Two posts carry the portal that holds the top of a crystal furnace's process tube. Heights are from the post's foot.

- The foot stands on a side rail 60 mm wide. The top lies at 1,540 mm, flush with the portal's top rail.
- Rails 60 mm deep butt against the post with their undersides at 725, 1,315 and 1,480 mm. Its faces lie 30 mm from its axis.
- Brackets, wall sheets and a console arm are held by M6 screws on two lines, 15 mm either side of the middle of a face. Their heights must stay adjustable during assembly.
- A sideways push of 220 N at the top, shared by both posts, tips the machine. Take it as the design load.
- Dry laboratory air.
- 60 posts a year, without dedicated tooling.

What decides this post is the number of things fixed to it at heights that are settled only at assembly. A slotted 60 x 60 profile in 6063-T6 answers that with no machining: it is sawn square to 1,540 mm and anodised.

Each face has two slots, 8.2 mm wide and 15 mm either side of the middle. Behind lips 2.1 mm thick they widen to 16.5 mm, so a nut can sit anywhere along the post.

The core is hollow, which leaves about 1,000 mm² of metal in a 3,600 mm² square, most of it far from the axis where it resists bending. Four 6.8 mm bores also run the full length.

Taken as a free cantilever with half the push, the foot sees 110 N x 1,540 mm = 169 N m. Over a section modulus of about 14,000 mm³ that is 12 N/mm². The rails along its height reduce it further.

The model, in FreeCAD:

```python
"""Upright."""

import FreeCAD as App
import Part
from FreeCAD import Vector

UP = Vector(0, 0, 1)
PROFILE, SLOT_OFF, SLOT_W, SLOT_LIP, SLOT_ROOM, SLOT_DEEP, CORE_D = 60, 15, 8.2, 2.1, 16.5, 9, 6.8
CASTOR_H = 75
CASTOR_PLATE_T = 10
BASE_Z = CASTOR_H + CASTOR_PLATE_T
BASE_TOP, PORTAL_TOP = BASE_Z + PROFILE, 1685


def prism(points, length):
    return Part.Face(Part.makePolygon(points + points[:1])).extrude(UP * length)


def profile_bar(length):
    half = PROFILE / 2
    flank = [(0, SLOT_W / 2), (SLOT_LIP, SLOT_W / 2), (SLOT_LIP, SLOT_ROOM / 2), (4.8, SLOT_ROOM / 2), (SLOT_DEEP, SLOT_W / 2)]
    slot = [(half - deep, w) for deep, w in flank] + [(half - deep, -w) for deep, w in flank[::-1]]
    arm = [(12, -9.5), (19.5, -9.5), (24.5, -4.5), (27.8, -4.5), (27.8, 4.5), (24.5, 4.5), (19.5, 9.5), (12, 9.5)]  # the hollow
    turns = (0, 90, 180, 270)

    bar = Part.makeBox(PROFILE, PROFILE, length, Vector(-half, -half, 0))
    bar = bar.makeFillet(2, [e for e in bar.Edges if abs(e.CenterOfMass.z - length / 2) < 0.01])

    cuts = []
    for off in (-SLOT_OFF, SLOT_OFF):
        groove = prism([Vector(x, y + off, 0) for x, y in slot], length)
        cuts += [groove.rotated(Vector(0, 0, 0), UP, turn) for turn in turns]
    for x in (-SLOT_OFF, SLOT_OFF):
        for y in (-SLOT_OFF, SLOT_OFF):
            cuts.append(Part.makeCylinder(CORE_D / 2, length, Vector(x, y, 0)))
    hollow = [App.Rotation(UP, turn).multVec(Vector(x, y, 0)) for turn in turns for x, y in arm]
    cuts.append(prism(hollow, length))
    return bar.cut(cuts)


result = profile_bar(PORTAL_TOP - BASE_TOP)
Part.show(result)
```
